This is the work surface of a laser welder; 100 a year. Datum: cabinet centre, x right, y rear.

- **Cabinet:** x ±830, y ±700. Its front slopes back, so the top to cover is x ±830, y −555 to 700, rear corners R40.
- **Frame pads, M8:** x ±785 at y −515, −364.5, −119.5, 100, 319.5, 564.5; x −400, 0, 400 at y −523, −150, 330, 640. Their heights vary slightly.
- **Gantry posts, M8 from above:** x ±760 ±40, y −242 ±62 and 442 ±62.
- **Two rotators hang through:** |x| 246 to 410, y 50 to 180. Their plates take M6 at |x| 120 and 433, y 43 and 187; 4 mm dowels at |x| 195, y 35 and 195; leads at |x| 157, y 187 and |x| 433, y 145.
- **Monitor pillar:** four M6 at 45° on a 56 mm circle at (790, −25).
- **Cable grommets, 64 mm:** (±625, 565), (700, 40).
- **Earth, M5:** (60, 507).
- **Fixtures:** M6, over x ±500, y −450 to −50.

Spatter falls on it.

Everything above the cabinet screws into this plate, so it must hold threads and still be liftable. In 6061-T6, 1,660 x 1,255 x 12 mm weighs about 65 kg; steel would be near 190. Twelve millimetres gives M8 one and a half diameters of thread.

The frame's pads aren't machined. The plate is screwed to all 24 with countersunk M8, so that the top stays flat and foil can go on any pad.

The fixture field has M6 threads every 50 mm, left out where a pad's screw sits. They are drilled blind, 9.5 mm deep, so spatter can't fall through onto the electrics. The dowel holes are blind too, 9 mm deep and 3.98 mm wide for a press fit.

The rotators' windows are 178 x 140 mm with 8 mm corners, which leaves 5 to 9 mm round each body for lowering it in. The lead holes are 16 mm.

Outline, windows and holes are all milled and drilled from plate.

CAD program (CadQuery, mm):

```python
"""Table."""

import cadquery as cq


def pm(half, middle=0):
    """The two values half to either side of middle."""
    return (middle - half, middle + half)


def grid(firsts, seconds):
    return [(a, b) for a in firsts for b in seconds]


def row(first, pitch, count):
    return [first + pitch * k for k in range(count)]


CLEAR = {3: 3.4, 4: 4.5, 5: 5.5, 6: 6.6, 8: 9}  # ISO 273 medium
DOWEL_TIGHT, DOWEL_SUNK = 3.98, 8  # ISO 2338
HALF_W, HALF_D, CORNER_R = 830, 700, 40
TABLE_T = 12
TABLE_FRONT = -555
TUBE = 60
FRAME_X, FRAME_Y = 815, 670
RAIL_X, RAIL_Y = FRAME_X - TUBE / 2, FRAME_Y - TUBE / 2
FRONT_RAIL_Y = TABLE_FRONT + 2 + TUBE / 2
TOP_RAILS = (FRONT_RAIL_Y, -150, 330, RAIL_Y)
POST_YS, POST_WALLS = (-242, 442), pm(122.5)
WALL_YS = [y + wall for y in POST_YS for wall in POST_WALLS]
PADS = [*grid(pm(RAIL_X), (-515, 100, *WALL_YS)), *grid(row(-400, 400, 3), TOP_RAILS)]  # one under each wall of the posts, three on each cross rail
TABLE_EARTH = (60, 507)
TABLE_GRID, GRID_DEPTH = [p for p in grid(row(-500, 50, 21), row(-450, 50, 9)) if p not in PADS], 9.5  # M6, blind to keep spatter out
GROMMETS, GROMMET_HOLE = [(-625, 565), (625, 565), (700, 40)], 64
MODULE_X = 760
STATION_X, STATION_Y = 345, 115
STATION_WINDOW = ((-108, 70), pm(70))
STATION_SCREWS = grid((-225, 88), pm(72))
STATION_DOWELS = grid([-150], pm(80))
STATION_LEADS = [(-188, 72), (88, 30)]
PILLAR_AT, PILLAR_CIRCLE = (790, -25), 56  # behind the front right post


def at_stations(points):
    return [(side * (STATION_X + x), STATION_Y + y) for side in (-1, 1) for x, y in points]


POST_SCREWS = [(at + x, post + y) for at in pm(MODULE_X) for post in POST_YS for x, y in grid(pm(40), pm(62))]

(left, right), (front, back) = STATION_WINDOW
windows = (
    cq.Workplane("XY")
    .pushPoints(at_stations([((left + right) / 2, (front + back) / 2)]))
    .rect(right - left, back - front)
    .extrude(-TABLE_T)
    .edges("|Z").fillet(8)
)

table = (
    cq.Workplane("XY")
    .moveTo(0, (TABLE_FRONT + HALF_D) / 2)
    .rect(2 * HALF_W, HALF_D - TABLE_FRONT)
    .extrude(-TABLE_T)
    .edges("|Z and <Y").fillet(2)
    .edges("|Z and >Y").fillet(CORNER_R)
    .cut(windows)
    .pushPoints(GROMMETS).hole(GROMMET_HOLE)
    .pushPoints(at_stations(STATION_LEADS)).hole(16)
    .pushPoints(at_stations(STATION_DOWELS)).hole(DOWEL_TIGHT, DOWEL_SUNK + 1)
    .pushPoints([TABLE_EARTH]).hole(5)
    .pushPoints(PADS).cskHole(CLEAR[8], 2 * 1.12 * 8, 90)  # ISO 10642 screws
    .pushPoints(POST_SCREWS).hole(8)
    .pushPoints(at_stations(STATION_SCREWS)).hole(6)
    .pushPoints(TABLE_GRID).hole(6, GRID_DEPTH)
    .center(*PILLAR_AT).polarArray(PILLAR_CIRCLE / 2, 45, 360, 4).hole(6)
)

result = table
```
